In a robot vacuum, air leaves the dust box through a filter grille in its lid and enters a fan inlet in the flat roof above. This part closes the gap between them, so that no air bypasses the filter at 300 Pa of suction. Measured from the centre of the grille, the openings cover 27.2 × 42.2 mm; the inlet, 24 mm across, lies on the same centre. Roof and lid are 1.45 mm apart. Two runners on the roof leave 39.8 mm of width. The lid slides lengthwise under the part whenever the owner empties the box, so it should bear on the lid with no more than 3 N. Dry household dust will be present. The yearly need is 200,000.

A soft frame on the roof can seal the gap and still let the lid slide. I choose self-adhesive open-cell polyurethane foam with a slippery skin, die-cut from sheet, which needs only a simple cutting tool.

The opening is 28 × 43 mm, just clear of the grille. A 3 mm web makes the outside 34 × 49 mm, well inside the runners. The foam is 2 mm thick and the gap squeezes it by 0.55 mm, about a quarter, which leaves some travel for moulding tolerances.

At that squeeze the foam presses with about 5 kPa. Over 450 mm² this gives 2.2 N, under the 3 N limit, and the contact pressure is well above the 300 Pa that tries to pass. The cells are open, so a little air may still seep through the web; to be tested. The outer corners are rounded to 4.5 mm and the inner ones to 1.5 mm, so that the web keeps its width round the bend.

The model, in CadQuery:

```python
"""Seal. A frame round the inlet. Open-cell polyurethane foam of 5 kPa at a quarter's squeeze,
with a slippery skin: it bears on the lid with about 2 N."""

import cadquery as cq

SEAL_W = 34
SEAL_L = 49
SEAL_WEB = 3
SEAL_T = 2
SEAL_CORNER = 4.5

opening = (
    cq.Workplane("XY")
    .rect(SEAL_W - 2 * SEAL_WEB, SEAL_L - 2 * SEAL_WEB)
    .extrude(SEAL_T)
    .edges("|Z")
    .fillet(SEAL_CORNER - SEAL_WEB)
)

seal = (
    cq.Workplane("XY")
    .rect(SEAL_W, SEAL_L)
    .extrude(SEAL_T)
    .edges("|Z")
    .fillet(SEAL_CORNER)
    .cut(opening)
)

result = seal
```
